This is the floor of the dark chamber, and the reader is built on it. Coordinates are from its centre, x right, y back, in mm.

- Walls, 6 thick, enclose x −124 to 182, y ±186. M3 screws from below: side walls y −164, 10, 164; front x −105, −10, 140; rear x −105, 29, 163.
- Two rails along x, centred (8.5, −150) and (8.5, 80): eight M3 each, pitch 25.
- Housing: 409.6 × 412.6 inside, its ledge covering everything beyond x ±190.5. M4 at x ±197.5, y −140, 10, 150, and at y 200, x 0, ±170. Cover screws, 4 thick, pass at (±199, −168).
- Plinth, sides at x ±193: M4 at x ±174.5, y 0, ±140.
- Lift-out trough 24 × 100 over an M12 drain, (25, −78).
- M12 gland (−140, 60); M4 earth stud (−152, 20).

Pumps and valves above x −183 to −130, y −161 to 5 may leak; keep that out of the plinth, which holds mains. A 40 W foil heats the underside; stuck on from x −133 to 162, y ±178, it also seals the screw holes there. 200 yearly.

The floor has to locate every neighbour and also spread the foil's heat, so I mill it from 6 mm 6061-T6 plate and anodise it. Anodising insulates, so the earth stud's hole and a 10 mm circle round it on the underside are masked and stay bare. At 407 × 410 mm it has 1.3 mm of play all round in the housing.

The walls stand in a groove 6.4 mm wide and 2 mm deep, so light must turn corners to get in. The 4 mm left below the groove takes the countersunk M3 heads.

Under the pumps and valves I sink a sump, 53 × 178 mm and 2 mm deep. A channel leads from it beneath the housing's ledge to a 24 × 5 mm slot. The slot starts 3 mm outside the plinth, so a spill falls past the mains parts. The sump stops at x −135, 5 mm short of the pumps' and valves' right edge, to leave a land beside the walls' groove. A drop that runs into the groove there is held back only by the foil, which must cover the left wall's screw heads. Two of the plinth's screw holes fall within the sump. They stand on 10 mm islands, or reagent would lie over their threads.

The trough gets a seat 2 mm deep with 0.3 mm of play, so it can be lifted out and put back in place. The remaining 4 mm carries the drain's thread.

The part in CadQuery (millimetres):

```python
"""Base plate. x and y are from its centre; z is from the table, 54 below its underside."""

import cadquery as cq

SKIRT = 54
LATCHES = [(-199, -168), (199, -168)]
SHELL_SCREWS = [(x, y) for x in (-197.5, 197.5) for y in (-140, 10, 150)] + [(x, 200) for x in (-170, 0, 170)]
PLINTH_W = 386
SHEET = 1.5
ANGLE_HOLES = (-140, 0, 140)
ANGLE_GAUGE = 17
BOND_AT = (-152, 20)
BASE = (407, 410)
PLATE_T = 6
LAP = 2
X0, X1, Y0, Y1 = -124, 182, -186, 186
FLOOR = SKIRT + PLATE_T
SIDE_HOLES, FRONT_HOLES, REAR_HOLES = (-164, 10, 164), (-105, -10, 140), (-105, 29, 163)
WALL_SCREWS = [(x, y) for x in (X0 - PLATE_T / 2, X1 + PLATE_T / 2) for y in SIDE_HOLES] + [(x, Y1 + PLATE_T / 2) for x in REAR_HOLES] + [(x, Y0 - PLATE_T / 2) for x in FRONT_HOLES]
FEED_AT = (-140, 60)
GLAND_D = 12
SUMP_X, SUMP_Y, SCUPPER_AT, SCUPPER = (-188, -135), (-168, 10), (-198.5, -78), (24, 5)  # under pumps and valves; it drains outside the plinth
RAIL_PITCH = 25
X_RAIL = 200
X_RAILS_AT = [(8.5, -150), (8.5, 80)]
TROUGH = (24, 100, 13)
DRAIN_D = 12
HEAD_AT = (25, -78)


def patch(x, y, radius):
    """A rounded block, LAP deep, below the floor."""
    return (
        cq.Workplane("XY", origin=(sum(x) / 2, sum(y) / 2, FLOOR - LAP))
        .rect(x[1] - x[0], y[1] - y[0])
        .extrude(LAP)
        .edges("|Z")
        .fillet(radius)
    )


def sunk(body, places, d):
    """Clearance holes for ISO 10642 heads, from below."""
    return (
        body.faces("<Z")
        .workplane(origin=(0, 0, 0))
        .pushPoints([(x, -y) for x, y in places])  # seen from below, y is reversed
        .cskHole(d + 0.4, 2 * 1.12 * d, 90)
    )


def rail_holes(length):
    count = (length - 10) // RAIL_PITCH + 1
    return [(k - (count - 1) / 2) * RAIL_PITCH for k in range(count)]


ANGLE_X = PLINTH_W / 2 - SHEET - ANGLE_GAUGE
ANGLE_SCREWS = [(x, y) for x in (ANGLE_X, -ANGLE_X) for y in ANGLE_HOLES]

base = cq.Workplane("XY", origin=(0, 0, SKIRT)).rect(*BASE).extrude(PLATE_T).edges("|Z").fillet(3)

m3 = [(x + k, y) for x, y in X_RAILS_AT for k in rail_holes(X_RAIL)]
m4 = SHELL_SCREWS + ANGLE_SCREWS
for places, d in ((m3, 3), (m4 + [BOND_AT], 4), (LATCHES, 5.5), ([HEAD_AT], DRAIN_D), ([FEED_AT], GLAND_D)):
    base = base.faces(">Z").workplane(origin=(0, 0, 0)).pushPoints(places).hole(d)
base = base.faces(">Z").workplane(origin=(0, 0, 0)).pushPoints([SCUPPER_AT]).slot2D(*SCUPPER, 90).cutThruAll()

# the walls stand in this groove, against stray light
groove = patch((X0 - PLATE_T - 0.2, X1 + PLATE_T + 0.2), (Y0 - PLATE_T - 0.2, Y1 + PLATE_T + 0.2), 2.5).cut(
    patch((X0 + 0.2, X1 - 0.2), (Y0 + 0.2, Y1 - 0.2), 1)
)
groove_ends = (
    cq.Workplane("XY", origin=(0, 0, FLOOR - LAP))
    .pushPoints([((X0 + X1) / 2, y) for y in (Y0 - PLATE_T / 2, Y1 + PLATE_T / 2)])
    .slot2D(X1 - X0 + 3 * PLATE_T + 0.4, PLATE_T + 0.4)
    .extrude(LAP)
)
base = base.cut(groove.union(groove_ends))

# the sump, in which screw holes stand on islands, and the trough's seat
islands = cq.Workplane("XY", origin=(0, 0, FLOOR - LAP)).pushPoints(ANGLE_SCREWS).circle(5).extrude(LAP)
sump = (
    patch(SUMP_X, SUMP_Y, 6)
    .union(patch((SCUPPER_AT[0] - 3, SCUPPER_AT[0] + 20), (SCUPPER_AT[1] - 15, SCUPPER_AT[1] + 15), 3))
    .cut(islands)
)
seat = (
    cq.Workplane("XY", origin=(*HEAD_AT, FLOOR - LAP))
    .rect(TROUGH[0] + 0.6, TROUGH[1] + 0.6)
    .extrude(LAP)
    .edges("|Z")
    .fillet(3.3)
)
base = base.cut(sump).cut(seat)

result = sunk(base, WALL_SCREWS, 3)
```
